This lid closes the underside of a drone's motor pod and cools the speed controller inside.

- Datum: the controller's underside, which is level with the lid's upper edge.
- Controller: a round board, 54.6 mm across. It must be clamped only at its four screw holes, at radius 23.4, 45 degrees off the arm's line.
- Four 2.9 x 13 tapping screws, heads 2.4 mm high, pass lid and board into the pod's bosses.
- Pod: a recess 57.2 mm across and 1 mm deep takes the lid's edge.
- Heat leaves the board over a patch of 14 x 36 mm, long side across the arm, centred 3 mm outboard, through a soft pad 2 mm thick that wants about 0.3 mm of squeeze.
- The arm rises outward 5.5 degrees, so water gathers at the inboard side.
- Air flows freely below. 1,800 lids a year.

Heat has to pass from the board to the air below, so the lid is 6061-T6, turned to 57 mm and then milled.

Inside, a well 3.5 mm deep keeps metal off the board's solder joints. Four posts, 7 mm wide, rise from it at the screws and carry the board. The well is 54.8 mm across, so the board clears the rim. A raised pad seat of 14 x 36 mm stops 1.7 mm below the board and squeezes the 2 mm pad by 0.3 mm. With a pad of 6 W/mK, that gap costs 0.0017 / (6 x 0.000504) = 0.56 K a watt.

Outside, eight fins 1.5 mm thick and 3 mm high stand at 3.5 mm pitch, which a plain slotting cut makes. The floor between them is 1 mm thick under the well. The screw heads sink 2.5 mm, just below the face. A 2 mm drain lies 24 mm inboard, at the low side.

The model, in CadQuery:

```python
"""Pod lid. x runs outward along the arm, and z up from the arm tube's axis: the controller's underside lies at z = -12."""

import math
import cadquery as cq

M3_CLEAR = 3.2
LID_D, LID_TOP, LID_FACE = 57, -12, -17.5
LID_WELL, LID_POST_D, LID_DRAIN = (54.8, 3.5), 7, (-24, 2)  # the board lies on four posts, clear of the rim; the drain is at the low side
FINS, FIN_PITCH, FIN_T, FIN_ROOT, FIN_TIP = 8, 3.5, 1.5, -16.5, -19.5
LID_SCREW_R = 23.4
LID_SINK = -15
LID_SINK_D = 6
THERMAL_PAD = (14, 36, 2)
THERMAL_X = 3
PAD_SQUEEZE = 0.3

FIN_BAND = (FINS - 1) * FIN_PITCH + FIN_T


def lid_profile():
    return [(0, FIN_TIP), (LID_D / 2 - 2, FIN_TIP), (LID_D / 2, FIN_TIP + 3), (LID_D / 2, LID_TOP - 0.3), (LID_D / 2 - 0.3, LID_TOP), (0, LID_TOP)]


def lid_well():
    """The hollow under the board, between the four posts."""
    posts = (
        cq.Workplane("XY", origin=(0, 0, floor))
        .polarArray(LID_SCREW_R + LID_POST_D / 2, 45, 360, 4)
        .slot2D(2 * LID_POST_D, LID_POST_D)
        .extrude(LID_WELL[1])
    )
    return (
        cq.Workplane("XY", origin=(0, 0, floor))
        .circle(LID_WELL[0] / 2)
        .extrude(LID_WELL[1])
        .cut(posts)
        .edges("|Z")
        .filter(lambda e: math.hypot(e.Center().x, e.Center().y) > LID_WELL[0] / 2 - 0.01 and abs(e.Center().y) > 1)
        .fillet(2.1)
    )


THERMAL_Z = LID_TOP - THERMAL_PAD[2] + PAD_SQUEEZE

floor = LID_TOP - LID_WELL[1]

thermal_boss = (
    cq.Workplane("XY", origin=(THERMAL_X, 0, floor))
    .rect(THERMAL_PAD[0], THERMAL_PAD[1])
    .extrude(THERMAL_Z - floor)
    .edges("|Z")
    .fillet(3)
)
fin_sides = (
    cq.Workplane("XY", origin=(0, 0, LID_FACE))
    .rarray(FIN_BAND + LID_D, 1, 2, 1)
    .rect(LID_D, LID_D)
    .extrude(-5)
)
fin_gaps = (
    cq.Workplane("XY", origin=(0, 0, FIN_ROOT))
    .rarray(FIN_PITCH, 1, FINS - 1, 1)
    .rect(FIN_PITCH - FIN_T, LID_D)
    .extrude(-5)
)

lid = (
    cq.Workplane("XZ")
    .polyline(lid_profile())
    .close()
    .revolve(360, (0, 0, 0), (0, 1, 0))
    .cut(lid_well())
    .union(thermal_boss)
    .copyWorkplane(cq.Workplane("XY", origin=(0, 0, LID_TOP)))
    .pushPoints([(LID_DRAIN[0], 0)])
    .hole(LID_DRAIN[1])
    .cut(fin_sides)
    .cut(fin_gaps)
    .copyWorkplane(cq.Workplane("YX", origin=(0, 0, LID_FACE)))
    .polarArray(LID_SCREW_R, 45, 360, 4)
    .cboreHole(M3_CLEAR, LID_SINK_D, LID_SINK - LID_FACE, 10)
)

result = lid
```
